The rear half of a robot's torso carries three controls and comes off for service. Datum: the neck's axis at floor level; y rearward, z up, in mm.

It meets the chest at y 0, where the torso is widest, the waist at z 808 and the collar at z 1,170. The torso is about 274 wide at the waist, 244 at z 900 and 272 at the top; its back lies between y 98 and 135. The skirt, the shell below, reaches up inside the waist to z 830, about 5 under the torso's outer face. Two M6 posts on the middle line end at y 93, z 875 and 1,102. Six M4 threads stand behind the side edges, at z 860, 1,000 and 1,145, near y 65. The arms hang beside the torso, 138 and more from the middle, and reach back to y 46; a driver must pass behind them.

On the middle line go a stop button with a 40 head (hole 22.3, key 3.2) at z 985, a rocker switch (hole 20) at z 929 and a push button (hole 16.2) at z 1,048. Visitors lean on it. 120 a year.

With 120 a year, a vacuum-formed shell needs only one simple mould. It is 2.5 mm ABS, drilled and painted. Since the torso is widest at the seam, the half shell has no undercut and lifts straight off rearward.

The controls need flat seats, but the back is curved. Five round dimples therefore have flat floors, all at y 95.5. Their 45° sides release from the mould, and 6 mm radii at the rim keep the sheet from thinning sharply there. Less 2.5 mm of wall, the floors rest on the posts at y 93.

The floors are 40, 27 and 24 mm across for the controls, and 16 mm for the two M6 screws with their 12 mm washers. A 3.2 mm hole keys the stop button against turning.

Along each side edge, three 5 mm holes take M4 screws, which tie the edges down where people lean. The shell stops 0.25 mm short of y 0 for its share of the seam.

The part in CadQuery (millimetres):

```python
"""Back shell."""

import math
import cadquery as cq

CLEAR = {2: 2.4, 2.5: 2.9, 3: 3.4, 4: 4.5, 5: 5.5, 6: 6.6, 8: 9}  # ISO 273 clearance holes
SEAM = 0.5  # between two shells
BODY = ((340, 119, -119, 119), (372, 116, -116, 116), (440, 112, -114, 116), (530, 119, -116, 124), (620, 141, -124, 143), (700, 153, -128, 156), (770, 146, -124, 147),
        (830, 132, -114, 127), (900, 122, -104, 108, 0, 0.01), (980, 125, -106, 103, 0, 0.02), (1080, 133, -113, 104, 0, 0.035), (1170, 136, -106, 98, 0, 0.05))
WAIST_Z = 808  # the torso's lower edge; the skirt goes on inside it, and may be 1% long or short
TORSO_WALL = 2.5
TORSO_TOP = 1170
DIMPLE_Y, DIMPLE_D, DIMPLE_R, SHELL_POST_Z = 95.5, 16, 6, (875, 1102)
STOP_Z, STOP_HOLE, STOP_SEAT, STOP_KEY, STOP_KEY_D = 985, 22.3, 40, (0, -11.4), 3.2  # IEC 60947-5-1 panel hole and keyway
SWITCH_Z, SWITCH_HOLE, SWITCH_SEAT = 929, 20, 27
RELEASE_Z, RELEASE_HOLE, RELEASE_SEAT = 1048, 16.2, 24  # IEC 60947-5-1 panel hole
SEAM_SCREW_Z, SEAM_SCREW_ANGLE = (860, 1000, 1145), 126  # a driver passes behind the arms


def spline_of(rows):
    """The rows filled to seven columns, and the curvatures of a natural spline through them."""
    rows = [(*r, 0, 0, 0)[:7] for r in rows]
    steps = [b[0] - a[0] for a, b in zip(rows, rows[1:])]
    factors, bends = [0], [[0] * 7]
    for a, b, c, g, h in zip(rows, rows[1:], rows[2:], steps, steps[1:]):
        pivot = 2 * (g + h) - g * factors[-1]
        factors.append(h / pivot)
        bends.append([(6 * ((r - q) / h - (q - p) / g) - g * m) / pivot for p, q, r, m in zip(a, b, c, bends[-1])])
    bends.append([0] * 7)
    for k in range(len(rows) - 2, 0, -1):
        bends[k] = [m - factors[k] * n for m, n in zip(bends[k], bends[k + 1])]
    return rows, bends


def row_at(rows, z):
    full, bends = spline_of(rows)
    k = min(max(sum(r[0] <= z for r in full) - 1, 0), len(full) - 2)
    h = full[k + 1][0] - full[k][0]
    t = (z - full[k][0]) / h
    return [p * (1 - t) + q * t - h * h * t * (1 - t) * (m * (2 - t) + n * (1 + t)) / 6 for p, q, m, n in zip(full[k], full[k + 1], bends[k], bends[k + 1])]


def section(rows, z):
    """The skin's outline at height z: a function of the angle from the front toward +x."""
    _, half, front, back, lobes, corners, middle = row_at(rows, z)

    def unit(angle):
        a = math.radians(angle)
        r = 1 - lobes * math.cos(3 * a) - corners * math.cos(4 * a)
        return r * math.sin(a), -r * math.cos(a)

    xs, ys = zip(*map(unit, range(181)))
    wide, low, high = max(xs), min(ys), max(ys)

    def point(angle):
        u, v = unit(angle)[0] / wide, 2 * (unit(angle)[1] - low) / (high - low) - 1
        shift = v * v  # the body is widest at its seam, y = 0
        return cq.Vector(middle + half * u, (back - front) / 2 * v + (back + front) / 2 * shift, z)

    return point


def normal(rows, z, angle):
    here = section(rows, z)
    return (here(angle + 0.5) - here(angle - 0.5)).cross(section(rows, z + 0.5)(angle) - section(rows, z - 0.5)(angle)).normalized()


def spot(rows, z, angle):
    """A plane on the skin: its z points outward and its x is level."""
    out = normal(rows, z, angle)
    return cq.Plane(section(rows, z)(angle), cq.Vector(0, 0, 1).cross(out), out)


def inside(rows, z, angle, inset):
    """The point at height z that lies inset under the skin."""
    source = z
    for _ in range(3 if inset else 0):
        source = round(z + inset * normal(rows, source, angle).z, 1)
    out = normal(rows, source, angle)
    point = section(rows, source)(angle) - out * inset
    up = cq.Vector(0, 0, 1) - out * out.z
    return point + up * ((z - point.z) / up.z)


def skin(rows, low, high, inset=0, step=30, around=32, seam=5):
    """The solid under a skin between two heights."""
    count = max(round((high - low) / step), 3)
    levels = [low + (high - low) * k / count for k in range(count + 1)]
    rings = [[inside(rows, z, seam + 360 * k / around, inset) for k in range(around)] for z in levels]
    wires = [cq.Wire.assembleEdges([cq.Edge.makeSpline(ring, periodic=True, parameters=list(range(around + 1)))]) for ring in rings]
    return cq.Workplane(obj=cq.Solid.makeLoft(wires))


def bore(plane, d, point=(0, 0)):
    """A cutter through the wall at a plane on its outside."""
    return cq.Workplane(plane).workplane(offset=-5).moveTo(*point).circle(d / 2).extrude(6)


def dimple_plane(z):
    return cq.Plane((0, DIMPLE_Y, z), (1, 0, 0), (0, 1, 0))


SEAM_SCREWS = [spot(BODY, z, side * SEAM_SCREW_ANGLE) for side in (1, -1) for z in SEAM_SCREW_Z]
TORSO_DIMPLES = [(z, DIMPLE_D, CLEAR[6] + 0.4) for z in SHELL_POST_Z] + [
    (STOP_Z, STOP_SEAT, STOP_HOLE),
    (SWITCH_Z, SWITCH_SEAT, SWITCH_HOLE),
    (RELEASE_Z, RELEASE_SEAT, RELEASE_HOLE),
]


def torso_form(inset, past):
    """The torso with the flat-floored dimples of its back."""
    form = skin(BODY, WAIST_Z - past, TORSO_TOP + past, inset)
    for z, d, _ in TORSO_DIMPLES:
        floor = d / 2 + inset * math.tan(math.radians(22.5))
        cone = cq.Solid.makeCone(floor, floor + 40, 40, cq.Vector(0, DIMPLE_Y - inset, z), cq.Vector(0, 1, 0))
        form = form.cut(cq.Workplane(obj=cone))
    outside = max(form.faces().vals(), key=lambda face: face.Area())
    rims = [edge for rim in outside.innerWires() for edge in rim.Edges()]
    return form.newObject(rims).fillet(DIMPLE_R - inset)


back = torso_form(0, 14).cut(torso_form(TORSO_WALL, 24))
back = back.intersect(
    cq.Workplane("XY", origin=(0, SEAM / 2, WAIST_Z))
    .box(400, 200 - SEAM / 2, TORSO_TOP - SEAM - WAIST_Z, centered=(True, False, False))
)
for z, _, hole in TORSO_DIMPLES:
    back = back.cut(bore(dimple_plane(z), hole))
back = back.cut(bore(dimple_plane(STOP_Z), STOP_KEY_D, STOP_KEY))
for plane in SEAM_SCREWS:
    back = back.cut(bore(plane, CLEAR[4] + 0.5))

result = back
```
